A welded box column needs its top closed. The side plates are 8 mm thick, with outer faces 150 mm apart. From front to back the top measures 77 mm, between a thick machined pad, which rises 8 mm above the sides, and the outer face of the 8 mm back wall. Up to five lines of 3 to 10 mm diameter go down inside the column, side by side at 14 mm pitch, and they mustn't chafe. We push a rubber edge strip made for 8 mm plate round any opening; it takes 1.5 mm off each edge. The cap should also keep the box from racking. It gets painted with the column. Eight a year.

The cap is welded to S235 plates, so it is S235 too, laser-cut from 8 mm plate. That thickness brings it flush with the top of the pad and suits the edge strip. Its outline of 77 x 150 mm covers both sides and the back wall, and butts against the pad.

Five lines at 14 mm pitch span 56 mm between centres, or 66 mm with the thickest at the ends. The opening is 40 x 90 mm, which leaves 37 x 87 mm inside the rubber and room to thread the lines one by one. Its corners have a 15 mm radius, so the strip follows them without kinking.

Around the opening, 17 mm of plate remains at the pad, 20 at the back and 30 at each side. That closed frame ties the four walls together.

CAD program (OpenSCAD, mm):

```openscad
// Column cap.

$fn = 96;

eps = 0.01;

COLUMN_W = 150;
COLUMN_BACK = 45;
COLUMN_WALL = 8;
PAD_T = 20;
BARREL = 104;

// A box between these limits; its edges along Z may be rounded.
module block(xs, ys, zs, radius = 0) {
    translate([xs[0], ys[0], zs[0]])
        linear_extrude(zs[1] - zs[0])
            offset(r = radius)
                translate([radius, radius])
                    square([xs[1] - xs[0] - 2 * radius, ys[1] - ys[0] - 2 * radius]);
}

difference() {
    block([PAD_T - BARREL / 2, COLUMN_BACK], [-COLUMN_W / 2, COLUMN_W / 2], [0, COLUMN_WALL]);
    block([-15, 25], [-45, 45], [-eps, COLUMN_WALL + eps], 15);  // cable way
}
```
